- Needed: 400 a year, four to each walking exoskeleton.
- It closes the end of a joint's pivot and carries the sensor that reads the joint's angle.
- Datum: the pivot's axis and the face of the housing's round boss, 54 mm across.
- Sensor: a disc 20 mm across and 4.5 thick, on the axis. It reads a magnet whose face lies 0.5 mm below the boss's face, and wants a gap of 1 mm.
- The boss has two M2.5 threads, 4.2 mm deep, 24 mm from the axis on opposite sides.
- At the knee a braided cable bundle of 3.7 mm comes in at one side and leaves at the other, at right angles to the threads' line. The sensor's leads come in with it and end here, so it leaves only 3.2 mm thick. The bundle must not pull on the sensor.
- At the hip the wearer's body is beside it: it may stand 8.5 mm off the boss.
- No load but knocks. Indoors.

Sensor, cable and screws must all fit under a lid 8 mm high. I make it a disc of 56 mm, 1 mm past the boss all round, with a 4 mm radius on its outer edge where the body may touch it.

A pocket 20.2 mm across and 5 deep takes the sensor against its floor. The sensor's face then stands 0.5 mm above the boss, which gives the gap of 1 mm to the magnet.

The cable can't cross the middle, so a ring channel 6 mm wide and 6 deep leads it round the sensor. It leaves 2 mm of roof. At each side the bundle passes a channel 3.7 mm wide, which the boss closes. If they were 3.7 mm deep too, these channels wouldn't take the pull: the bundle would just fill the one where it comes in, unsqueezed, and have 0.5 mm of play in the one where it leaves. So the channel is 3.2 mm deep on the way in (+X) and 2.7 mm on the way out (-X), and each squeezes the bundle by 0.5 mm.

Two counterbores sink the M2.5 heads and leave 4.6 mm under them.

The blind channels on one face suit laser-sintered PA12, which needs no mould and takes them in one build.

The part in CadQuery (millimetres):

```python
"""Sensor cap. Carries a joint's angle sensor over the pivot's magnet; the knee's cable comes in by the channel at +X and leaves by the one at -X."""

import math
import cadquery as cq

CLEARANCE = {2.5: 2.9, 3: 3.4, 4: 4.5, 5: 5.5, 6: 6.6, 8: 9}
CAP_HEAD = {2.5: 4.5, 3: 5.5, 4: 7, 5: 8.5, 6: 10, 8: 13}
BOSS_D, BOSS_FACE, CAP_FACE = 54, 22, 30
CAP_SCREWS = [(-17, 17), (17, -17)]
CAP_CHANNEL, CHANNEL_DEPTH = 3.7, {1: 3.2, -1: 2.7}  # the depths at +X and -X each squeeze the cable by 0.5

height = CAP_FACE - BOSS_FACE
part = cq.Workplane("XY").circle((BOSS_D + 2) / 2).extrude(height).faces(">Z").edges().fillet(4)

part = part.cut(cq.Workplane("XY").circle(20.2 / 2).extrude(5))
part = part.cut(cq.Workplane("XY").circle(16 + 3).circle(16 - 3).extrude(6))
part = part.cut(cq.Workplane("XY").center(15, 0).rect(14, 10).extrude(6))
part = part.cut(cq.Workplane("XY").center(-18, 0).rect(8, 8).extrude(6))

for s, depth in CHANNEL_DEPTH.items():
    part = part.cut(cq.Workplane("XY").center(s * 25.5, 0).rect(9, CAP_CHANNEL).extrude(depth))

screw_r = math.hypot(*CAP_SCREWS[0])
result = (
    part.faces(">Z")
    .workplane(origin=(0, 0, height))
    .pushPoints([(0, -screw_r), (0, screw_r)])
    .cboreHole(CLEARANCE[2.5], CAP_HEAD[2.5] + 1, 3.4)
)
```
